At the lower left corner of a printer's portal, a bracket joins column and base beam. Its screws and the cables that cross it must be hidden and kept clean.

Datum: x outwards from the column's inner face, y from the portal's middle, z up from the column's foot.

- Column above: 133 mm deep. Its outside is crowned, x = 17 at the edges and 22 in the middle; its lips reach in to x = -15.
- Base beam: ends at x = -26, from z = -47 to -13, also 133 mm deep.
- Bracket: up to x = 14 and y = ±63.8, from z = 0 to -18. Two legs, x = -26 to -18, go down to z = -44 and have M3 threads in their ends at x = -22, y = ±53.
- The table is at z = -51; the cap carries nothing but knocks.
- Service staff remove it from below.
- 120 a year.

The cap has to continue two shapes at once, the crowned column and the straight beam. I sweep a quarter round of 31 mm radius along the column's crown, so the side runs into the underside without an edge. A mould for this hollow corner wouldn't pay at 120 a year; PA12 powder needs none.

Walls are 2.5 mm, which leaves 0.2 mm beside the bracket at y = ±63.8. The cap is open towards column and beam and stops 0.2 mm short of the beam's end. Above the beam's top, at z = -13, its sides are cut back to x = -15, in line with the column's lips.

Two countersunk M3 screws go up into the bracket's legs. There the floor is thickened to 3 mm, so that it meets the legs' ends at z = -44 and the screws don't bend it. The underside is level with the beam's, 4 mm above the table.

The part in CadQuery (millimetres):

```python
"""Left base cap. It is built with x outwards and mirrored at the end, so that outwards is -x in the result."""

import cadquery as cq

SIDES = (-1, 1)
CLEARANCE = {2.5: 2.9, 3: 3.4, 4: 4.5, 5: 5.5}
SUNK_HEAD = {3: 6.72, 4: 8.96, 5: 11.2}  # ISO 10642
DEPTH = 133
HALF = DEPTH / 2
COLUMN_X = 194
COLUMN_Z = 51
LIP = 15
CORNER = 17
CROWN = 22
CROWN_R = (HALF**2 + (CROWN - CORNER) ** 2) / (2 * (CROWN - CORNER))
CAP_WALL = 2.5
CAP_EDGE = 1.5
BASE_CAP_R = 31
BASE_Z = 4
BASE_H = 34
BASE_L = 336
SEAM = BASE_L / 2 - COLUMN_X  # where the base beam ends, from the column's inner face
SILL = BASE_Z + BASE_H - COLUMN_Z  # the base's top, from the column's foot
LEG_T = 8
LEG_Y = 49.5
LEG_L = 44
BASE_CAP_H = BASE_Z - COLUMN_Z


def cap_body(inner, wall=0.0):
    """A right-hand corner from z = 0 down to BASE_CAP_H: a quarter round, swept along the column's crown. With wall, the room inside it."""
    end = BASE_CAP_H + wall
    face = CROWN - wall
    radius = BASE_CAP_R - wall
    axis_x = CROWN - CROWN_R
    body = (
        cq.Workplane("XZ")
        .moveTo(inner - 20, 0)
        .lineTo(face, 0)
        .lineTo(face, end + radius)
        .tangentArcPoint((face - radius, end), relative=False)
        .lineTo(inner - 20, end)
        .close()
        .revolve(360, (axis_x, 0), (axis_x, 1))
    )
    body = body.intersect(
        cq.Workplane("XY")
        .box(CROWN + 1 - inner, DEPTH - 2 * wall, 200, centered=(False, True, True))
        .translate((inner, 0, 0))
    )
    if not wall:
        body = (
            body.faces("|Y")
            .edges()
            .filter(lambda e: e.Center().x > inner + 0.1 and abs(e.Center().z) > 0.1)
            .fillet(CAP_EDGE)
        )
    return body


outside, room = cap_body(SEAM + 0.2), cap_body(SEAM, CAP_WALL)

beam = (
    cq.Workplane("XZ")
    .moveTo(SEAM, SILL)
    .lineTo(-LIP - 3, SILL)
    .tangentArcPoint((-LIP, SILL + 3), relative=False)
    .lineTo(-LIP, 1)
    .lineTo(SEAM, 1)
    .close()
    .extrude(DEPTH, both=True)
)

screw_y = [side * (LEG_Y + 3.5) for side in SIDES]
pads = (
    cq.Workplane("XY", origin=(SEAM + 0.2, 0, BASE_CAP_H + 1))
    .pushPoints([(0, y) for y in screw_y])
    .box(LEG_T - 0.2, 10, -LEG_L - BASE_CAP_H - 1, centered=(False, True, False))
)

underside = cq.Workplane(cq.Plane(origin=(0, 0, BASE_CAP_H), xDir=(1, 0, 0), normal=(0, 0, -1)))
cap = (
    outside.cut(room)
    .cut(beam)
    .union(pads)
    .copyWorkplane(underside)
    .pushPoints([(SEAM + LEG_T / 2, y) for y in screw_y])
    .cskHole(CLEARANCE[3], SUNK_HEAD[3], 90)
)

result = cap.mirror("YZ")
```
